Pedalboard lids have to come off for service many times, and screws driven straight into plywood edges would soon work loose. This small fixing joins a lid to a wall from inside the box.

- Datum: the corner where the wall's inner face meets the lid's underside, at 90 degrees.
- Wall screw: M5, from outside, 20 mm below the datum.
- Lid screw: M5, from above, 14 mm in from the wall's inner face.
- Nobody can reach inside to hold a nut once the lid is on.
- Lift on the lid screw: up to 85 N, when a player treads on the toe of the pedal that overhangs the box.
- Dry indoor air; hidden from view.
- Nine to a board, 3,600 a year.

A folded steel angle puts both threads in metal. It is 2 mm DC01 sheet, 16 mm wide, laser-cut and bent once, then zinc-plated. At 3,600 a year this needs no press tool.

Each leg has a 6.4 mm hole for a self-clinching M5 nut, which stays put while the screw is turned from outside. The holes lie 20 mm down and 14 mm in, as the screws ask. Both legs run 8 mm past their holes, to 28 and 22 mm, which leaves 4.8 mm of metal beyond each one. The nearer hole's edge is almost 7 mm clear of the bend, so bending does not pull it oval.

An 85 N lift, 13 mm from the middle of the upright leg, gives about 104 MPa in the 16 x 2 mm section. DC01 yields at 140 MPa or more. The free corners are rounded to 3 mm for the fitter's hands.

CAD program (OpenSCAD, mm):

```openscad
/*
Lid angle, drawn on its back: the origin is on the datum corner, +Y is up and +Z points into the box.

The wall's inner face is Z = 0 and the lid's underside is Y = 0.
*/

$fn = 96;

// lid angles
ANGLE_W = 16;
ANGLE_IN = 14;
ANGLE_DOWN = 20;
ANGLE_END = 8;
THICK = 2;
NUT_SHANK = 6.4; // holes for self-clinching M5 nuts
END_R = 3;

length = ANGLE_DOWN + ANGLE_END;
height = ANGLE_IN + ANGLE_END;

eps = 0.01;

function arc(centre, r, from, to, steps = $fn / 4) = [
    for (i = [0 : steps])
        let (a = from + (to - from) * i / steps)
            centre + r * [cos(a), sin(a)]
];

module profile() {
    bend = [-2 * THICK, 2 * THICK];

    polygon(concat(
        [[-length, 0]],
        arc(bend, 2 * THICK, -90, 0),
        [[0, height], [-THICK, height]],
        arc(bend, THICK, 0, -90),
        [[-length, THICK]]
    ));
}

// what to cut from the two corners of an end at y = 0
module end_corners() {
    for (side = [0, 1])
        mirror([side, 0])
            translate([ANGLE_W / 2 - END_R, -END_R])
                difference() {
                    square(END_R + eps);
                    circle(r = END_R);
                }
}

difference() {
    // the bend
    rotate([90, 0, 90])
        linear_extrude(ANGLE_W, center = true)
            profile();

    // rounded ends
    translate([0, -length, -eps])
        mirror([0, 1, 0])
            linear_extrude(THICK + 2 * eps)
                end_corners();
    translate([0, eps, height])
        rotate([90, 0, 0])
            linear_extrude(THICK + 2 * eps)
                end_corners();

    // holes for the nuts
    translate([0, -ANGLE_DOWN, -eps])
        cylinder(d = NUT_SHANK, h = THICK + 2 * eps);
    translate([0, eps, ANGLE_IN])
        rotate([90, 0, 0])
            cylinder(d = NUT_SHANK, h = THICK + 2 * eps);
}
```
